This is the house-shaped frame of a child's magnetic drawing board, 200,000 a year, which lies on a table (z = 0), hangs from one hand and takes 50 N from a palm. Measured from the screen's centre, it seats a 188 × 129 mm panel with its back at z = 16.5, over an eraser arm that sweeps 174 × 114.5 mm; the eraser's 15 mm neck passes under the front edge, its top at z = 14.2, and may be lifted with 90 N. A 10 mm toe at the arm's far end, its top at z = 14.5, runs under the panel's seat to y = 61.3. The bezel's 5.4 mm bosses enter at (±72, 69), (±98.5, −20) and (±98.5, −54) and its 2.5 mm studs at (0 and ±50, −67.5); the back plate, top at z = 11, juts out under the front edge as a 200 mm wide ledge, is screwed on at (±96.5, −77.5) and has a tower, top at z = 14, under each of the six bosses; and there must be room for two 29.2 mm stamps, round and square, with a 0.4 mm shoulder 1.4 mm up, and a 9.2 × 89 mm pen on a 2.4 mm cord.

The frame has to seat, guide and stow many things at little weight, so it is one ABS injection moulding, hollow from the back with 1.8 mm walls.

A 175 × 116 mm opening clears the eraser's arm and leaves a flat seat 6 mm wide under the panel's edge. The slot under the front edge ends at z = 14.7, 0.5 mm above the neck, and is open to the back so that the frame drops over the eraser.

Each stamp rests on a ring, in a guide with about 0.25 mm of play a side. Three or four catches, 12 mm long and 1.4 mm thick at the root, hook 0.3 mm over its shoulder. A guard behind each one limits its bending. Windows under the barbs let the mould open without slides.

Nibs 9.0 mm apart snap over the pen, and a 3 mm hole takes its cord. Sleeves receive the bosses, and the studs' bores are 0.08 mm tight. A loop on the left slope is the handle.

CAD program (build123d, mm):

```python
"""Body."""

from math import radians, tan
from build123d import *

WALL, RIB, DRAFT, RIB_DRAFT, INSIDE_R = 1.8, 1.2, 1, 0.6, 0.5
PLAY = 0.25
LONG_PLAY = 0.4
LEDGE_Z, DECK_Z, HANDLE_Z, ROOF_Z, EDGE_R, ROOF_R = 11, 21, 21.6, 22.2, 1.2, 0.8
INNER_Z = 6  # the wall round the handle's hole ends here; the outer rims reach on down to the table
BRIDGE_Y = -74.5
DECK = [(89.5, BRIDGE_Y, 6), (99, -87.5, 5), (113.5, -71.5, 35), (134.5, 41, 30), (119.5, 64.5, 60), (78, 98, 200), (48, 112, 0)]
ROOF = [(0, 104, 18), (38, 83, 60), (90, 35.5, 150), (124, -11, 0), (131.5, -8, 11), (137.5, 2, 60), (147.5, 32.5, 37),
        (68, 104, 280), (0, 139, 55)]
HANDLE_HOLE = [(-48, 105, 0), (-61.5, 112.5, 45), (-90.5, 112.5, 85), (-122, 101.5, 17), (-118.5, 71.5, 25), (-107, 60, 0)]
HANDLE = [(-115, 49, 0), (-126, 61.5, 8), (-131.5, 63, 2.5), (-135.5, 73.5, 30), (-140, 113.5, 34), (-93.5, 130.5, 90),
          (-51, 127, 39), (-38, 115, 0)] + HANDLE_HOLE
POCKET_X, POCKET_Y, POCKET_W, POCKET_R = 23.5, 102, 31.2, 7
POCKET_Z, REST_D = 6, 22  # the stamps rest on a ring above the floor, which leaves length for their catches
WEB, WEB_D = (36, 117.5), 4  # joins the square pocket's corner to the rim
TROUGH_X, TROUGH_Y, TROUGH_Z, TROUGH_L, TROUGH_W, TROUGH_R = 111.3, 8, 14.5, 100, 12, 5.4
FINGER, FINGER_Z, FINGER_R = [(0, -21, 5.5), (11.5, 0, 19), (0, 21, 5.5)], 14, 5
NIBS_Y, NIB_OVER = (32, -20), 0.1  # either pair closes over the pen's belly, whichever way round it lies
CORD_HOLE_D = 3
CORD_HOLE_Y = 50.5
LEDGE = [(84, -91, 28), (100, -82.5, 0)]
RAIL_H = 0.5
LEDGE_SCREWS = [(side * 96.5, -77.5) for side in (-1, 1)]  # hold the ledge's ends to the body's front corners
BEZEL = [(101.5, -70, 15), (104, -26, 150), (97, 7, 20), (97.5, 69.5, 10), (83, 69.5, 12), (0, 97, 245)]
BEZEL_Z = 24.5
WINDOW_W = 164
SCREWS = [(side * x, y) for x, y in [(72, 69), (98.5, -20), (98.5, -54)] for side in (-1, 1)]
PILOT_D = 2.1
BOSS_D = 5.4
BOSS_Z = 14
STUDS = [(x, -67.5) for x in (-50, 0, 50)]
STUD_D = 2.5
STUD_TIGHT = 0.08
STROKE = WINDOW_W
SLIDER_Z = LEDGE_Z + RAIL_H
ARM_W = 10
NECK_T = 3
LIFT = 0.2
WELL_W, WELL_H = STROKE + ARM_W + 1, 116
SLOT, SLOT_Z, SLOT_DRAFT = [(88.5, -79.5, 0), (95, -74.5, 0), (95, -71, 0)], SLIDER_Z + NECK_T + LIFT, 3
SEAT_LAP = 3
PANEL_RIM = 3
PANEL_R = 0.5
TRAY_GAP = 0.5
CORE_W, CORE_H = WELL_W + 2 * SEAT_LAP, WELL_H + 2 * SEAT_LAP
PANEL_W, PANEL_H = CORE_W + 2 * (TRAY_GAP + PANEL_RIM), CORE_H + 2 * (TRAY_GAP + PANEL_RIM)
PANEL_Z = SLOT_Z + WALL
STAMP_W = 29.2
STAMP_Z = 16
PAD_PROUD = 0.2
PAD_Z = STAMP_Z - PAD_PROUD
CATCHES = {"Round": (-POCKET_X, (60, 180, 300)), "Square": (POCKET_X, (0, 90, 180, 270))}
BARB_W, BARB_TOP = 1.6, 19.9
BARB = 0.3
CATCH_W = 6.5
SHOULDER = 0.4
SHOULDER_Z = 1.4
RAMP = 35
CATCH_ROOT, ROOT_R, CATCH_STOP = 0.45, 0.9, 1  # how far a catch's root reaches under the stamp, its radius, travel to either stop
POCKET_GAP, CATCH_SLOT, GUARD_Z = (POCKET_W - STAMP_W) / 2, CATCH_W + 2.5, POCKET_Z - WALL
BARB_Z, TIP_Z = STAMP_Z + SHOULDER_Z, BARB_TOP - (POCKET_GAP + BARB) / tan(radians(RAMP))
GUARD_X = POCKET_GAP + 0.15 + CATCH_STOP + (BARB_TOP - GUARD_Z) * tan(radians(SLOT_DRAFT))  # from the stamp's side to the guard's foot
BELLY_D = 9.2


def outline(corners, symmetric=True):
    """A face from corners with their radii."""
    if symmetric:
        corners = corners + [(-x, y, r) for x, y, r in reversed(corners) if x]
    with BuildSketch() as sketch:
        with BuildLine():
            FilletPolyline([(x, y) for x, y, r in corners], radius=[r for x, y, r in corners], close=True)
        make_face()
    return sketch.face()


def rounded(width, height=None, radius=0.0, at=(0, 0)):
    """A rectangle with round corners, or a circle if only the width is given."""
    with BuildSketch() as sketch:
        with Locations(at):
            if height is None:
                Circle(width / 2)
            elif radius:
                RectangleRounded(width, height, radius)
            else:
                Rectangle(width, height)
    return sketch.face()


def block(face, z0, z1, grow=0.0, angle=DRAFT, top=0.0, bottom=0.0):
    """The face, grown all round, extruded from z0 to z1 with draft (negative: it widens upward) and edge radii."""
    with BuildPart() as solid:
        with BuildSketch(Plane.XY.offset(z0)):
            add(face)
            if grow:
                offset(amount=grow, kind=Kind.INTERSECTION)
        extrude(amount=z1 - z0)
        if angle:
            draft(solid.faces().filter_by(Plane.XY, reverse=True), Plane.XY.offset(z0), angle)
        if top:
            fillet(solid.edges().group_by(Axis.Z)[-1], top)
        if bottom:
            fillet(solid.edges().group_by(Axis.Z)[0], bottom)
    return solid.part


def recess(face, floor, t=0.0, radius=0.0, angle=DRAFT):
    """A pocket that is open upward; with t, the pocket together with a wall of that thickness."""
    return block(face, floor - t, BEZEL_Z + 1, t, -angle, bottom=radius and radius + t)


def hull(t):
    """The body as a solid, with all its faces moved in by t."""
    edge, roof_edge = (INSIDE_R, INSIDE_R) if t else (EDGE_R, ROOF_R)
    with BuildPart() as solid:
        add(block(outline(ROOF), 0, ROOF_Z - t, -t, top=roof_edge))
        add(block(outline(HANDLE, symmetric=False), 0, HANDLE_Z - t, -t, top=edge))
        add(recess(outline(BEZEL), DECK_Z - 1, t + LONG_PLAY), mode=Mode.SUBTRACT)  # the roof stops short of the bezel
        add(block(outline(DECK), 0, DECK_Z - t, -t, top=edge))
        # stamp pockets, pen trough, finger space and the panel's seat
        for face in stamp_pockets():
            add(stamp_room(face, t), mode=Mode.SUBTRACT)
        add(recess(rounded(TROUGH_W, TROUGH_L, TROUGH_W / 2 - 0.1, (TROUGH_X, TROUGH_Y)), TROUGH_Z, t, TROUGH_R), mode=Mode.SUBTRACT)
        add(recess(Pos(TROUGH_X, TROUGH_Y) * outline(FINGER), FINGER_Z, t, FINGER_R), mode=Mode.SUBTRACT)
        add(recess(rounded(PANEL_W + 2 * PLAY, PANEL_H + 2 * PLAY, PANEL_R), PANEL_Z, t), mode=Mode.SUBTRACT)
    return solid.part


def stamp_pockets():
    return [rounded(POCKET_W, at=(-POCKET_X, POCKET_Y)), rounded(POCKET_W, POCKET_W, POCKET_R, (POCKET_X, POCKET_Y))]


def stamp_room(face, t):
    """A pocket. Below the barbs it narrows to a rigid guide, which leaves the stamp PLAY to each side"""
    guide = t + PLAY - POCKET_GAP
    lead_in = block(face, TIP_Z - 1, BEZEL_Z, guide - tan(radians(RAMP)), -RAMP) & recess(face, POCKET_Z, t)
    return lead_in + block(face, POCKET_Z - t, TIP_Z + 1, guide - (TIP_Z - POCKET_Z) * tan(radians(DRAFT)), -DRAFT, bottom=INSIDE_R + t)


def catch_places(x, angles):
    """Places on the side of a stamp, with x pointing outward."""
    return [Pos(x, POCKET_Y) * Rot(0, 0, angle) * Pos(STAMP_W / 2, 0) for angle in angles]


def blade(corners, width):
    """An upright profile (x, z), extruded to this width."""
    with BuildPart() as solid:
        with BuildSketch(Plane.XZ):
            Polygon(*corners, align=None)
        extrude(amount=width / 2, both=True)
    return solid.part


def front_opening():
    """The notch for the ledge, and above it the slot in which the slider's neck runs."""
    notch = rounded(2 * (LEDGE[1][0] + 2 * PLAY), 2 * (BRIDGE_Y - LEDGE[0][1]), at=(0, BRIDGE_Y))
    return block(notch, 0, LEDGE_Z, angle=SLOT_DRAFT) + block(outline(SLOT), INNER_Z, SLOT_Z, angle=SLOT_DRAFT)


def handle_relief():
    """The wall round the handle's hole stops short of the table."""
    return block(outline(HANDLE_HOLE, symmetric=False), 0, INNER_Z, WALL + 1, SLOT_DRAFT)


def catch_windows():
    """Behind each catch a blind slot lets it bend as far as its guard; under its barb the floor is open, so that the mould needs no lifter."""
    top = BARB_Z + SHOULDER / tan(radians(RAMP))
    behind = block(rounded(2 * GUARD_X, CATCH_SLOT), GUARD_Z, BARB_TOP + 0.1, angle=SLOT_DRAFT)  # its top edge shows behind the stamp
    under = blade([(-1.7, 0), (0.25, 0), (0.15, BARB_Z - 0.2), (-SHOULDER, top), (0.25 - CATCH_STOP, top)], CATCH_W)
    under &= block(rounded(CATCH_W, BARB_W + 0.5), 0, BARB_TOP, angle=RIB_DRAFT)
    windows = []
    for face, (x, angles) in zip(stamp_pockets(), CATCHES.values()):
        pocket = block(face, 0, BEZEL_Z, -0.14, -DRAFT)
        for place in catch_places(x, angles):
            windows += [place * behind - pocket, place * under]
    return windows


def stamp_catch():
    """A tapered blade with a round root and a barb. In front of it stands a rib, which keeps it from being folded inward."""
    gap, reach = POCKET_GAP, (STAMP_W - REST_D + RIB) / 2
    with BuildPart() as catch:
        add(block(rounded(2 * (gap + CATCH_ROOT), CATCH_W, ROOT_R, (gap, 0)), POCKET_Z, TIP_Z, angle=3))
        add(block(rounded(CATCH_SLOT, CATCH_SLOT), POCKET_Z - WALL / 2, POCKET_Z, angle=0))  # the floor round its root
        fillet(catch.faces().filter_by(Plane.XY).sort_by(Axis.Z)[1].inner_wires()[0].edges(), ROOT_R)
        add(blade([(-BARB, BARB_Z - 0.2), (2 * gap, BARB_Z - 0.2), (2 * gap, BARB_TOP), (gap, BARB_TOP), (-BARB, TIP_Z)], BARB_W))
        add(block(rounded(reach, RIB, at=(-reach / 2, 0)), POCKET_Z, PAD_Z, angle=RIB_DRAFT))
    return catch.part


catch, pen_z = stamp_catch(), TROUGH_Z + BELLY_D / 2
guard = block(rounded(2 * (GUARD_X + RIB), CATCH_SLOT + 2 * RIB), GUARD_Z, ROOF_Z, angle=-RIB_DRAFT)
guards = [place * guard for catches in CATCHES.values() for place in catch_places(*catches)]
web = block(rounded(WEB_D, at=WEB), POCKET_Z + INSIDE_R, ROOF_Z, angle=-DRAFT)
grip = BELLY_D / 2 - NIB_OVER
nib = blade([(grip, TROUGH_Z + 1), (TROUGH_W / 2 + 0.5, pen_z), (TROUGH_W / 2 + 0.5, DECK_Z - 0.1), (grip + 0.45, DECK_Z - 0.1),
             (grip, pen_z + 1), (BELLY_D / 2, pen_z + 0.3), (BELLY_D / 2, pen_z - 0.3)], RIB)
with BuildPart() as body:
    add(hull(0))
    # rings for the stamps, catches in notches of their guides, nibs for the pen
    for face, (x, angles) in zip(stamp_pockets(), CATCHES.values()):
        add(block(rounded(REST_D, at=(x, POCKET_Y)), POCKET_Z, PAD_Z, angle=RIB_DRAFT))
        add(recess(rounded(REST_D - 2 * RIB, at=(x, POCKET_Y)), POCKET_Z, angle=RIB_DRAFT), mode=Mode.SUBTRACT)
        for place in catch_places(x, angles):
            add(place * recess(rounded(2 * GUARD_X, CATCH_SLOT), POCKET_Z) & recess(face, POCKET_Z), mode=Mode.SUBTRACT)
            add(place * catch)
    with Locations([(TROUGH_X, y) for y in NIBS_Y]), PolarLocations(0, 2):
        add(nib)
    # hollow it from the back, but for a guard that stops and covers each catch from behind
    add(hull(WALL) - guards - web, mode=Mode.SUBTRACT)
    add(front_opening(), mode=Mode.SUBTRACT)
    add(handle_relief(), mode=Mode.SUBTRACT)
    add(catch_windows(), mode=Mode.SUBTRACT)
    # the eraser's well, with a round edge under the panel
    add(recess(rounded(WELL_W, WELL_H, 1), SLOT_Z), mode=Mode.SUBTRACT)
    seat = body.faces().filter_by_position(Axis.Z, PANEL_Z - 0.01, PANEL_Z + 0.01).sort_by(SortBy.AREA)[-1]
    fillet(seat.inner_wires()[0].edges(), INSIDE_R)
    # sleeves for the bezel's studs and bosses; those for the bosses stand on the back plate's towers
    for places, bore, z, angle in ((STUDS, STUD_D - STUD_TIGHT, SLOT_Z, 0), (SCREWS, BOSS_D + 2 * PLAY, BOSS_Z, RIB_DRAFT)):
        for at in places:
            add(block(rounded(bore, at=at), z, DECK_Z - WALL, RIB - 0.1, -RIB_DRAFT))
            add(block(rounded(bore, at=at), z, DECK_Z, angle=angle), mode=Mode.SUBTRACT)
    # bosses for the ledge's screws
    for at in LEDGE_SCREWS:
        add(block(rounded(BOSS_D, at=at), LEDGE_Z, DECK_Z - WALL, angle=-RIB_DRAFT))
        add(block(rounded(PILOT_D + 0.1, at=at), LEDGE_Z, DECK_Z - RIB, angle=RIB_DRAFT), mode=Mode.SUBTRACT)
    with Locations((TROUGH_X, CORD_HOLE_Y, TROUGH_Z)):
        Cylinder(CORD_HOLE_D / 2, 3 * WALL, mode=Mode.SUBTRACT)

result = body.part
```
